Two million of these a year each hold a zirconia ferrule, 1.249 mm across and 6.5 long, in a fibre plug, with 4.88 to 5.00 mm of it standing free and its tip 1.8 in front of the plug's nose (the datum). A spring, 2.75 outside and 1.95 inside, presses on the piece at 5.8 with 4 to 6 N and seats it on a 45-degree cone in the housing, which opens backward from a 2.1 throat at 3.8 into a 2.95 bore. Behind, a fixed socket, 2.0 round and 1.65 across its flats, runs from 11.3 to a floor at 14.4, its first 0.3 a funnel that opens forward to 2.3 round and 1.95 across the flats; it must stop the ferrule turning through 0.8 of retreat, and also in assembly, when the free spring lets the piece stand 1.7 further forward, while a 0.95 tube enters its tail to guide the 0.6 buffered fibre.

I turn it from 303 stainless bar, which cuts freely and won't rust. The ferrule seat, the cone and the stem come from one chucking, so the ferrule runs true to the cone that centres it.

The seat is 1.238 mm, 0.011 under the ferrule, and grips it over 1.35 mm between the chamfers; a step behind sets 4.95 mm standing free. The head is 2.7 mm across, clear of the housing's bore, with a matching 45-degree cone in front and a flat shoulder for the spring behind.

The 1.85 mm stem passes inside the spring and ends at 13.6, leaving exactly 0.8 to the socket's floor. Its flats, 1.5 apart, start at 10.5, so their front ends reach the socket's mouth only at full retreat. With the spring free the stem is still 0.6 mm inside the socket, but the funnel's first 0.1 mm is wider across its flats than the stem is round, and 0.1 mm is the stem's own chamfer, so 0.4 mm keys it, the front half more loosely, in the funnel. That is enough, but a spring 0.4 mm too long would use it up. The tail's bore is 0.9 mm, a press fit for the tube, with a chamfered entry and 0.3 mm of steel left under each flat.

CAD program (FreeCAD, mm):

```python
"""Flange."""

import FreeCAD as App
import Part
from FreeCAD import Vector

FERRULE_L = 6.5
FERRULE_TIP = -1.8
FERRULE_PROUD = 4.95
THROAT_D = 2.1
CONE_FRONT = 3.8
FLANGE_NOSE_D, FLANGE_D, FLANGE_BACK, FERRULE_SEAT_D, FLANGE_BORE = 1.9, 2.7, 5.8, 1.238, 1
STEM_D, STEM_FLATS, STEM_BACK, STEM_HOLE_D, LEAD_IN = 1.85, 1.5, 13.6, 0.9, 0.1
SPRING_FITTED = 5.5
FERRULE_TRAVEL = 0.8
FLANGE_FRONT = FERRULE_TIP + FERRULE_PROUD
FERRULE_BACK = FERRULE_TIP + FERRULE_L
SEAT_FRONT = FLANGE_BACK + SPRING_FITTED
FLATS_FRONT = SEAT_FRONT - FERRULE_TRAVEL


def flange_outline():
    """Radius and y from front to back; the cone lies in the housing's."""
    return [(FLANGE_NOSE_D / 2, FLANGE_FRONT), (FLANGE_NOSE_D / 2, CONE_FRONT + (FLANGE_NOSE_D - THROAT_D) / 2),
            (FLANGE_D / 2, CONE_FRONT + (FLANGE_D - THROAT_D) / 2), (FLANGE_D / 2, FLANGE_BACK),
            (STEM_D / 2, FLANGE_BACK), (STEM_D / 2, STEM_BACK - LEAD_IN), (STEM_D / 2 - LEAD_IN, STEM_BACK)]


hole, bore, seat = STEM_HOLE_D / 2, FLANGE_BORE / 2, FERRULE_SEAT_D / 2
# A stepped bore, with lead-ins for the guide tube and the ferrule
outline = flange_outline() + [
    (hole + LEAD_IN, STEM_BACK), (hole, STEM_BACK - LEAD_IN), (hole, FLATS_FRONT), (bore, FLATS_FRONT),
    (bore, FERRULE_BACK), (seat, FERRULE_BACK), (seat, FLANGE_FRONT + LEAD_IN), (seat + LEAD_IN, FLANGE_FRONT)]
points = [Vector(0, y, r) for r, y in outline]
profile = Part.Face(Part.makePolygon(points + points[:1]))
flange = profile.revolve(Vector(0, 0, 0), Vector(0, 1, 0), 360)
# Two flats key it in the fixed socket, even with the spring at its free length, so that the fibre never twists
flats = [
    Part.makeBox(FLANGE_D, STEM_BACK - FLATS_FRONT, FLANGE_D, Vector(-FLANGE_D / 2, FLATS_FRONT, z))
    for z in (STEM_FLATS / 2, -STEM_FLATS / 2 - FLANGE_D)
]
flange = flange.cut(flats)

result = flange
Part.show(result)
```
